On a folding spraying drone, this fitting closes the inner end of each tubular arm and turns in the frame's hinge.

Datum: midway between the hinge's two pins, on the arm's axis; x outward, z up.

- Hinge: floor at z = -15.2, cap at z = 15, both ending at x = 17. With the arm straight, a stop on the lock pin's side stands at x = -12.15, just behind the fitting's end at x = -12. The arm folds by 105 degrees toward +y, until the side that lies at y = 39 when straight meets a second stop.
- Pivot: an 11.95 mm bronze bush at (0, 27), upright.
- Lock pin: 9.95 mm at (0, -27), upright, pushed in by hand.
- Arm: tube of 48 mm bore whose end lies at x = 24, inside a sleeve 52 mm across. Two M4 screws enter it level from the sides at x = 46.
- Leads pass along the axis; their largest plug is 21 x 10.5 mm.
- The rotor lifts with up to 200 N at x = 526.
- Rain, dust and spray.

The maker builds 800 a year.

At the tube's mouth the lift bends the fitting with 200 x 502 = 100 N m, and the leads need the middle of it. I mill it in one piece from 6061: a flat tongue for the hinge and a round spigot for the tube.

The tongue is 30 mm thick and 78 mm wide, and the 26 mm lead bore runs through it. With a bush of 24 mm bore the plug still passes, at no more than 23.5 mm across its corners. Between that bore and the pivot's 12 mm hole 8 mm of metal remain. The lock hole is 10.1 mm with a countersunk mouth, so the pin goes in by hand.

A 4 mm flange stops tube and sleeve. The spigot is 47.6 mm thick and 44 mm long, which leaves a gap for glue. It is hollowed to 44 mm: 100,000 / 2,858 = 35 MPa. Only at the sides does it keep two lands, 4 mm thick, for the M4 threads.

The model, in build123d:

```python
"""Knuckle."""

from build123d import *

LEAD_IN = 0.5
RAW_GAP = 0.4
BUSH_D = 26
PIN_Y = 27
EAR = 12
TONGUE = 30
TONGUE_FRONT = 20
BUSH_OUTSIDE = 12
LOCK_D = 10
TONGUE_BORE = LOCK_D + 0.1
KNUCKLE_FLANGE, KNUCKLE_SPIGOT, KNUCKLE_BORE, KNUCKLE_LAND, KNUCKLE_SCREW = 4, 44, 44, 39.5, 22
TUBE_D = 50
TUBE_WALL = 1
TUBE_PLUG_D = TUBE_D - 2 * TUBE_WALL - RAW_GAP
SLEEVE_D = 52


def outline(points, plane=Plane.XY, radius=0):
    """A polygon on a plane, with rounded corners if a radius is given."""
    with BuildSketch(plane) as sketch:
        with BuildLine():
            Polyline(*points, close=True)
        make_face()
        if radius:
            fillet(sketch.vertices(), radius)
    return sketch.sketch


def holes(places, d, start, end):
    """Round holes along z."""
    with Locations(*[(x, y, (start + end) / 2) for x, y in places]):
        Cylinder(d / 2, abs(end - start), mode=Mode.SUBTRACT)


PIVOT, LOCK = (0, PIN_Y), (0, -PIN_Y)
TONGUE_HALF = PIN_Y + EAR
KNUCKLE_SHOULDER = TONGUE_FRONT + KNUCKLE_FLANGE
KNUCKLE_END = KNUCKLE_SHOULDER + KNUCKLE_SPIGOT


def knuckle_hollow():
    """Round, with a land for each screw's thread."""
    with BuildSketch() as hollow:
        Circle(KNUCKLE_BORE / 2)
        Rectangle(KNUCKLE_LAND, TUBE_D, mode=Mode.INTERSECT)
        fillet(hollow.vertices(), 10)
    return hollow.sketch


with BuildPart() as knuckle:
    with BuildSketch() as tongue:
        with Locations((-EAR, 0)):
            Rectangle(EAR + TONGUE_FRONT, 2 * TONGUE_HALF, align=(Align.MIN, Align.CENTER))
        fillet(tongue.vertices().group_by(Axis.X)[0], EAR)
    extrude(amount=TONGUE / 2, both=True)
    revolve(outline([(TONGUE_FRONT, 0), (TONGUE_FRONT, SLEEVE_D / 2), (KNUCKLE_SHOULDER, SLEEVE_D / 2), (KNUCKLE_SHOULDER, TUBE_PLUG_D / 2),
                     (KNUCKLE_END - LEAD_IN, TUBE_PLUG_D / 2), (KNUCKLE_END, TUBE_PLUG_D / 2 - LEAD_IN), (KNUCKLE_END, 0)]), Axis.X)
    with Locations(Plane.YZ):
        holes([(0, 0)], BUSH_D, -EAR, KNUCKLE_END)
    extrude(Plane.YZ.offset(KNUCKLE_END) * knuckle_hollow(), KNUCKLE_SPIGOT - 2, dir=(-1, 0, 0), mode=Mode.SUBTRACT)
    holes([PIVOT], BUSH_OUTSIDE, -TONGUE, TONGUE)
    with Locations((*LOCK, TONGUE / 2)):
        CounterSinkHole(TONGUE_BORE / 2, TONGUE_BORE / 2 + LEAD_IN, TONGUE, counter_sink_angle=90)
    with Locations(Plane.XZ):
        holes([(KNUCKLE_SHOULDER + KNUCKLE_SCREW, 0)], 4, -TUBE_D, TUBE_D)

result = knuckle.part
```
